Inside a hand-held screwdriver two planetary stages sit one behind the other in a single ring gear. You're designing the disc between them: it carries the first stage's planets and turns the second stage's sun.

Everything is placed from the common axis. Three hardened 3 mm m6 pins, 8 mm long, stand at a radius of 7.2 mm, 120 degrees apart, and carry planets 6 mm wide. The sun gear has a shank of 5.02 mm diameter, with 2.5 mm of full length to hold on. The ring gear's teeth leave a bore of 20.9 mm. Between the planets of the two stages there are 3.3 mm of height in all, and the disc must rub on neither.

The screwdriver's peak torque is 1.3 N m, and the second stage multiplies by four, so this disc passes about 0.33 N m. It turns in grease at up to 4,400 rpm, in both directions. One per tool, 400 tools a year.

With 3.3 mm of height the disc can be 3 mm thick, and that thickness has to hold three pins and a shank by press fit alone. Alloy steel 42CrMo4 keeps its grip under that. It is turned from bar and its bore reamed; the pin holes are reamed in a jig, because their spacing decides how the planets share the load.

The diameter is 20 mm, which leaves 0.45 mm to the ring gear's teeth and 1.3 mm of metal outside the pin holes. The bore is 5.00 mm, so the 5.02 mm shank sits with 0.02 mm of interference and needs no key. Between bore and pins 3.2 mm remain.

Each pin carries 0.33 / 3 / 0.0072 = 15 N, which is little for a 3 mm pin gripped over 2.4 mm, the disc's thickness less the chamfers of hole and pin. The holes are 2.985 mm, with a small chamfer at the mouth to start the pins straight. The rim's edges are broken by 0.3 mm.

CAD program (build123d, mm):

```python
"""First carrier."""

import math
from collections import namedtuple
from build123d import *

G18 = 9.73
G18_PITCH = 0.907
MODULE = 0.4
SUN_TEETH = 18
PLANET_TEETH = 18
PLANET_R = MODULE * (SUN_TEETH + PLANET_TEETH) / 2
PLANET_ANGLES = (0, 120, 240)
PLANET_PIN = 3
CARRIER_D = 20
CARRIER_T = 3
SUN_SHANK = 5
PIN_PRESS, LEAD_IN = 0.015, 0.3  # under an m6 dowel; the chamfer at the mouth of a reamed hole
UP = (0, 0, 1)
DOWN = (0, 0, -1)
RIGHT = (1, 0, 0)
BACK = (0, 1, 0)
PITCH = {2: 0.4, 2.5: 0.45, 3: 0.5, 4: 0.7, 5: 0.8, 6: 1, 12: 1.5, G18: G18_PITCH}
TAP_DRILL = {2: 1.6, 2.5: 2.05, 3: 2.5, 4: 3.3, 5: 4.2, 6: 5, 12: 10.5, G18: 8.8}
SINK_D = 8.7  # mouth of a countersunk hole; this part has none
Bore = namedtuple("Bore", "kind d at along depth blind lead", defaults=[False, LEAD_IN])  # kind: drill, flat, ream, seat (flat and reamed), tap, or sink (for a countersunk screw M3)


def sin(degrees):
    return math.sin(math.radians(degrees))


def cos(degrees):
    return math.cos(math.radians(degrees))


def polar(r, degrees, about=(0, 0)):
    return about[0] + r * cos(degrees), about[1] + r * sin(degrees)


def at(point, z=UP, x=None):
    """A place with its z and x axes."""
    return Location(Plane(tuple(point), x_dir=tuple(x or (BACK if abs(Vector(z).X) > 0.9 else RIGHT)), z_dir=tuple(z)))


def outline(points, plane=Plane.XY):
    with BuildSketch(plane) as sketch:
        with BuildLine():
            Polyline(*points, close=True)
        make_face()
    return sketch.sketch


def turned(profile, place=Location(), mode=Mode.ADD):
    """Revolves a closed profile of (radius, z)."""
    frame = Plane(place)
    revolve(outline(profile, Plane(frame.origin, x_dir=frame.x_dir, z_dir=-frame.y_dir)), Axis(frame.origin, frame.z_dir), mode=mode)


def tube(bore, outside, z0, z1, edge=0.3):
    """The profile of a ring with broken outer edges."""
    r = outside / 2
    return [(bore / 2, z0), (r - edge, z0), (r, z0 + edge), (r, z1 - edge), (r - edge, z1), (bore / 2, z1)]


def drilled_depth(hole):
    """A blind hole is drilled three pitches past its thread, or 1 past the reamer."""
    return hole.depth + hole.blind * {"tap": 3 * PITCH.get(hole.d, 1), "ream": 1}.get(hole.kind, 0)


def drill_size(hole):
    return TAP_DRILL[hole.d] if hole.kind == "tap" else round(hole.d - 0.2, 1) if hole.kind in ("ream", "seat") else hole.d


def mouth_size(hole):
    return {"sink": SINK_D, "ream": hole.d + 2 * hole.lead, "seat": hole.d + 2 * hole.lead}.get(hole.kind, hole.d)


def bore(holes):
    """Cuts a table of holes; blind ones end in the drill's point."""
    for hole in holes:
        r, core, deep = hole.d / 2, drill_size(hole) / 2, drilled_depth(hole)
        point = [(core, hole.depth), (core, deep)] * (deep > hole.depth) + [(0, deep + core * 0.6)] if hole.blind and hole.kind not in ("flat", "seat") else [(0, hole.depth)]
        wide = mouth_size(hole) / 2
        mouth = [(wide, 0), (r, wide - r)] if wide > r else [(r, 0)]
        turned([(0, 0), *mouth, (r, hole.depth), *point], at(hole.at, hole.along), Mode.SUBTRACT)


def planet_pin_holes(top):
    return [Bore("ream", PLANET_PIN - PIN_PRESS, (*polar(PLANET_R, a), top), DOWN, CARRIER_T) for a in PLANET_ANGLES]


FIRST_CARRIER, FIRST_CARRIER_HOLES = tube(SUN_SHANK, CARRIER_D, 0, CARRIER_T), planet_pin_holes(CARRIER_T)
holes = FIRST_CARRIER_HOLES

with BuildPart() as carrier:
    turned(FIRST_CARRIER)
    bore(holes)

result = carrier.part
```
